Hold down the battery of a robotic mower. The pack weighs 1.15 kg and is 135 mm wide, 57 mm long and 68 mm high; ribs of the housing already locate it sideways. Measured from the pack's underside and middle, two moulded bosses stand 82 mm to either side with their tops 8 mm up, each with a 2.8 mm pilot hole. A foam pad 120 mm long and 3 mm thick goes between pack and strap and should be squeezed to about 2 mm. A transport jolt of 5 g lifts the pack with 56 N. The space is dry, and a dealer must be able to free the pack from above. 2,000 are needed yearly.

The pack only has to be kept from lifting, so a hat-shaped strip over it is enough. Its underside lies 70.1 mm above the pack's base, which squeezes the pad to 2.1 mm. The legs stand 70 mm from the middle and leave 2.5 mm beside the pack.

The strip is 20 mm wide and 1.5 mm thick. With 56 N spread over the pad and the screws 82 mm from the middle, the bending moment is at most 28 × (82 - 30) = 1,460 N mm. Over a section modulus of 7.5 mm³ that is 195 MPa, about the yield of 5052-H32. The clamped feet can't slide, which lowers it, but a jolt test must show that the strap keeps its shape. This alloy bends cleanly at an inside radius of one thickness.

Laser cutting and four bends need no special tool. The feet run out to 89 mm and have 4.5 mm holes for 3.5 mm screws, so the strip can shift a little to meet the moulded bosses.

The model, in CadQuery:

```python
"""Battery strap. A hat of strip over the pack, bent at one thickness. The pack's middle is at x = y = 0, its underside at z = 104."""

import cadquery as cq

SIDES = (-1, 1)  # left, right
BATTERY = (57, 135, 68)
BATTERY_Z = 104
STRAP_W, STRAP_T, STRAP_Y, STRAP_Z, STRAP_SCREW_Y, STRAP_END, STRAP_HOLE = 20, 1.5, 70, 112, 82, 89, 4.5
PAD_H = 3


def strap_top():
    return BATTERY_Z + BATTERY[2] + 0.7 * PAD_H


t, end, top = STRAP_T, STRAP_END, strap_top()
under = [(end, STRAP_Z), (STRAP_Y, STRAP_Z), (STRAP_Y, top)]
over = [(STRAP_Y + t, top + t), (STRAP_Y + t, STRAP_Z + t), (end, STRAP_Z + t)]
flip = lambda points: [(-y, z) for y, z in points[::-1]]

strap = (
    cq.Workplane("YZ")
    .polyline(under + flip(under) + flip(over) + over)
    .close()
    .extrude(STRAP_W / 2, both=True)
)
# inside of the bends, then outside
strap = strap.edges("|X and (not (>Z or <Z or >Y or <Y))").fillet(t)
strap = strap.edges("|X and (>Z or <Z) and (not (>Y or <Y))").fillet(2 * t)

holes = (
    cq.Workplane("XY", origin=(0, 0, STRAP_Z))
    .pushPoints([(0, s * STRAP_SCREW_Y) for s in SIDES])
    .circle(STRAP_HOLE / 2)
    .extrude(t)
)

result = strap.cut(holes)
```
